We need 480 of these a year: the housing in which a leg's end joint swivels on a motion platform. Take the mounting plate's face as z = 0.

The plate has a 46 mm pocket, 10 deep, and four M6 threads on a 58 mm circle. Two angular-contact bearings, 42 mm outside and 12 wide each, are stacked from z = 2 to 26. A cover 74 mm across closes the housing with the same four screws. Its recess is 4.5 deep and takes the top of the upper bearing and a 0.5 mm shim. Below the bearings a locknut, 32 mm across, reaches z = −7.5 and is fitted from underneath.

The leg pulls or pushes with up to 5.9 kN at z = 63, up to 30° off the swivel axis. Dry hall.

The seat must hold two bearings square to the plate and pass the leg's force into four screws. It is turned from C45 bar, with the bearing bore made in the first chucking, then drilled and blackened.

The cover's recess settles the height: 26 + 0.5 − 4.5 = 22 mm. At these sizes the cover only touches the shim: 26.5 − 22 − 4.5 = 0 mm of nip, and a thin bearing would leave the outer rings loose. So the shim is picked at assembly, near 0.5 mm, until the cover stands 0.02 to 0.05 mm off the seat before its screws are tightened. The cover then nips the outer rings through the shim.

The 42 mm bore ends on a shoulder at z = 2. Its throat is 36 mm, which leaves 3 mm of support under the outer ring and 2 mm all round the locknut.

A spigot 3 mm long, with 0.06 mm play in the pocket, centres the seat, so the screws need only plain 6.6 mm holes. With the outside at 74 mm, each hole has 4.7 mm of steel toward the bore and the same toward the rim. Chamfers of 0.5 mm lead in the spigot and bearings.

The model, in CadQuery:

```python
"""Joint seat."""

import math
import cadquery as cq

CLEAR = {3: 3.4, 4: 4.5, 5: 5.5, 6: 6.6}
LEAD_IN = 0.5
SEAT_D = 74
SEAT_H = 22
SEAT_SCREWS = 58
SPIGOT_D = 46
SPIGOT_H = 3
SEAT_THROAT = 36
SWIVEL_D = 42
SWIVEL_Z = 2
SLIP = 0.06  # play of a pilot


def polar(r, degrees):
    return r * math.cos(math.radians(degrees)), r * math.sin(math.radians(degrees))


def circle_of(d, count=4, start=45, centre=(0, 0)):
    return [(centre[0] + x, centre[1] + y) for x, y in (polar(d / 2, start + 360 * i / count) for i in range(count))]


def half_section(*points):
    """The half section of a round piece, from (diameter, z) corners."""
    return cq.Workplane("XZ").polyline([(d / 2, z) for d, z in points]).close()


SEAT_OUTSIDE = [(SPIGOT_D - SLIP - 1, -SPIGOT_H), (SPIGOT_D - SLIP, LEAD_IN - SPIGOT_H), (SPIGOT_D - SLIP, 0), (SEAT_D - 1, 0), (SEAT_D, 0.5),
                (SEAT_D, SEAT_H - 0.2), (SEAT_D - 0.4, SEAT_H)]
SEAT_INSIDE = [(SWIVEL_D + 1, SEAT_H), (SWIVEL_D, SEAT_H - LEAD_IN), (SWIVEL_D, SWIVEL_Z), (SEAT_THROAT, SWIVEL_Z), (SEAT_THROAT, -SPIGOT_H)]

result = (
    half_section(*SEAT_OUTSIDE, *SEAT_INSIDE)
    .revolve(360, (0, 0, 0), (0, 1, 0))
    .faces(">Z")
    .workplane(origin=(0, 0, SEAT_H))
    .pushPoints(circle_of(SEAT_SCREWS))
    .hole(CLEAR[6])
)
```
